Where a crane-like boom turns on its column, a 40 mm pin passes through a 12 mm cheek plate on each side of the boom. The cheek is too thin by itself. Design the ring that reinforces it from outside.

Datum: the pin's axis, at the cheek's outer face. The cheek is round about the axis, with a 100 mm radius, and has a 40 mm hole. On your outer face sits the pin's 48 mm head. A 6 mm dowel lies crosswise through the pin, its centre 4.5 mm below the head, and ends 23 mm from the axis toward the boom's tip. It must find a seat in your part so that the pin cannot turn.

One side can see 55 kN in any direction square to the pin. We build 150 booms a year with two rings each.

On the cheek alone, 55 kN presses on 40 × 12 mm with 115 MPa. A 10 mm ring brings the bearing length to 22 mm and the pressure to 63 MPa, or 67 MPa when the load points at the dowel's notch, which takes away 6.4 × 10 mm.

The ring is laser-cut from S355 plate and welded to the cheek round its rim. At 130 mm diameter it leaves a 35 mm ledge on the cheek for that weld, and 45 mm of metal round the hole. The weld is 408 mm long, ample for the ring's 25 kN share.

The dowel's seat is a notch 6.4 mm wide that reaches 23.4 mm from the axis. It is cut right through, since a laser cannot stop at a depth, and the same ring then fits either side.

The round hole is cut undersize, at 38 mm, and drilled out after welding, in line with the opposite side. Finished before welding, the two holes could be pulled out of line. The cheek's own hole must be cut at 38 mm too, and drilled in the same pass: already at 40 mm, it could sit off the ring's line and leave the ring's 10 mm to carry all 55 kN, at 138 MPa, or 164 MPa toward the notch.

CAD program (build123d, mm):

```python
"""Pivot ring. y runs along the pin, and y = 0 is the ring's middle, 5 mm out from the cheek's outer face; x points to the boom's tip."""

import math
from build123d import *

RING_D = 130
RING_T = 10
SNUG_D = 6
SNUG_PROUD = 3


def aim(origin, axis, across=None):
    """A place whose z runs along axis."""
    return Location(Plane(origin, x_dir=across, z_dir=axis))


X, Y, Z = Vector(1, 0, 0), Vector(0, 1, 0), Vector(0, 0, 1)


def rounded(*corners):
    """A polygon whose corners (x, y, r) are rounded."""
    with BuildSketch() as flat:
        with BuildLine():
            Polyline(*[c[:2] for c in corners], close=True)
        make_face()
        for c in corners:
            if len(c) > 2 and c[2]:
                fillet([v for v in flat.vertices() if math.dist(c[:2], (v.X, v.Y)) < 1e-3], c[2])
    return flat.sketch


def oblong(x0, x1, y0, y1, r=0):
    return rounded((x0, y0, r), (x1, y0, r), (x1, y1, r), (x0, y1, r))


def round_bar(d, a, b, mode=Mode.ADD):
    a, b = Vector(a), Vector(b)
    with Locations(aim((a + b) / 2, b - a)):
        Cylinder(d / 2, (b - a).length, mode=mode)


def holes(d, points, axis=Z, span=(-400, 400)):
    """Holes along an axis; points give the other two coordinates, in the order x, y, z."""
    middle = sum(span) / 2
    spots = [(middle, *p) if axis == X else (p[0], middle, p[1]) if axis == Y else (*p, middle) for p in points]
    with Locations(*[aim(p, axis) for p in spots]):
        Cylinder(d / 2, abs(span[1] - span[0]), mode=Mode.SUBTRACT)


def pin_seat(d, at, stock=0):
    """A pin's hole through a side plate, with a notch toward +x for the snug. stock: what is left a side, to be drilled in line after welding."""
    holes(d - 2 * stock, [at], Y)
    side_plate(Pos(at) * oblong(0, d / 2 + SNUG_PROUD + 0.4, -SNUG_D / 2 - 0.2, SNUG_D / 2 + 0.2), 400, Mode.SUBTRACT)


def side_plate(sketch, t, mode=Mode.ADD):
    """Stands the sketch in the XZ plane, centred on y = 0."""
    extrude(Plane.XZ * sketch, amount=t / 2, both=True, mode=mode)


stock = 0  # draws the hole as finished; 1 gives the 38 mm that the laser cuts

with BuildPart() as ring:
    round_bar(RING_D, (0, -RING_T / 2, 0), (0, RING_T / 2, 0))
    pin_seat(40, (0, 0), stock)

result = ring.part
```
